- Upper end of the air cylinder in a lubrication pump. It closes the cylinder, admits air and hangs the pump from a lid.
- Lid: 2 mm sheet with a 16.5 mm hole. Above it go a 3.5 mm spring washer and an M16×1.5 nut, 8 mm thick.
- Air enters on the axis from above, through a nipple with an R1/8 taper stud 6 mm long.
- Cylinder: 30 mm bore. Its end has a 32.4 mm sealing land 2.5 mm long, then an M32×1 thread down to 8.5 mm. A 30 × 1.5 mm O-ring seals on the land, whose mouth opens to 33.2 mm to let it in.
- Piston: a return spring holds its flat top, 28.8 mm across, against the head with 36 N, 8 mm inside the cylinder's end. Air at 4 bar must start it reliably.
- Air pressure: 8 bar at most.
- A filler neck stands 20.7 mm from the axis, directly under the lid.
- Must unscrew with a spanner for seal changes.
- Indoors, oily, −5 to 40 °C; 1,500 a year.

Three threads share one axis here, so the head is a single turned part. Free-cutting steel from 36 mm hexagon bar brings its own spanner flats. Blackening adds only about 1 µm to the threads.

The 4 mm flange sits under the lid. Raw hexagon corners would reach 20.8 mm and could touch the filler neck, so they are turned to 39 mm diameter, which leaves 1.2 mm. The M16 stud rises 15 mm: lid, washer and nut take 13.5. The G1/8 port inside it leaves about 2 mm of steel under the thread.

The M32×1 spigot is 8 mm long, and its end stops the piston. Its thread relief is 2.2 mm wide and doubles as the O-ring groove. Air at 8 bar on the 32.4 mm land pushes with 660 N, about 3 MPa in the thread.

A recess 20 mm wide and 1 mm deep spreads the air. On the 4 mm air hole alone, 4 bar gives 5 N against the spring's 36; on the recess it gives 126 N.

CAD program (FreeCAD, mm):

```python
"""Head."""

import math

import FreeCAD as App
import Part
from FreeCAD import Vector

M16 = (16, 1.5)
M32 = (32, 1)
G18, G18_CORE, G18_DEEP, G18_DRILLED = (9.73, 0.907), 8.8, 8.5, 11  # G1/8 port, ISO 228
EDGE = 0.5
RELIEF = 1.5
FLANGE_D = 39
FLANGE_AF = 36
HEAD_T = 4
SPIGOT_L = 8
GLAND_W = 2.2
STUD_H, AIR_HOLE, AIR_ROOM = 15, 4, (20, 1)


def turned(*corners):
    """Solid turned about Z from (diameter, z) corners."""
    points = [Vector(0, d / 2, z) for d, z in corners]
    section = Part.Face(Part.makePolygon(points + points[:1]))
    return section.revolve(Vector(0, 0, 0), Vector(0, 0, 1), 360)


def hexagon(flats):
    r = flats / 2 / math.cos(math.radians(30))
    points = [
        Vector(r * math.cos(math.radians(a)), r * math.sin(math.radians(a)), 0)
        for a in range(0, 360, 60)
    ]
    return Part.Face(Part.makePolygon(points + points[:1]))


def root(thread):
    return thread[0] - 1.4 * thread[1]


def stud(thread, shoulder, tip, relief=RELIEF, neck=None):
    """Corners of an outside thread from its shoulder to its chamfered tip, with a relief groove."""
    d, way, lead = thread[0], 1 if tip > shoulder else -1, 0.7 * thread[1]
    neck, start = neck or root(thread), shoulder + way * relief
    groove = [(neck, shoulder), (neck, start)] if relief else []
    return [*groove, (d, start), (d, tip - way * lead), (root(thread), tip)]


def spigot(thread, shoulder, way, length=SPIGOT_L):
    """A thread whose relief holds an O-ring."""
    return stud(thread, shoulder, shoulder + way * length, GLAND_W, thread[0] - 2)


def tapped(d, core, deep, core_deep, point=118):
    """Cutter for a blind tapped hole, down from z = 0."""
    tip = core_deep + core / 2 / math.tan(math.radians(point / 2))
    return turned((0, 0), (d, 0), (d, -deep), (core, -deep), (core, -core_deep), (0, -tip))


def pipe_port():
    return tapped(G18[0], G18_CORE, G18_DEEP, G18_DRILLED)


def flange(thick):
    """Spanner flange, down from z = 0."""
    c = 2 * EDGE
    ring = turned(
        (0, 0),
        (FLANGE_D - 2 * c, 0),
        (FLANGE_D, -c),
        (FLANGE_D, c - thick),
        (FLANGE_D - 2 * c, -thick),
        (0, -thick),
    )
    return ring.common(hexagon(FLANGE_AF).extrude(Vector(0, 0, -thick)))


bottom = -HEAD_T - SPIGOT_L
head = flange(HEAD_T)
head = head.fuse(turned((0, 0), *stud(M16, 0, STUD_H, relief=0), (0, STUD_H)))
head = head.fuse(turned((0, -HEAD_T), *spigot(M32, -HEAD_T, -1), (0, bottom)))
head = head.cut(pipe_port().translated(Vector(0, 0, STUD_H)))
head = head.cut(Part.makeCylinder(AIR_HOLE / 2, STUD_H - bottom, Vector(0, 0, bottom)))
head = head.cut(Part.makeCylinder(AIR_ROOM[0] / 2, AIR_ROOM[1], Vector(0, 0, bottom)))

result = head.removeSplitter()
Part.show(result)
```
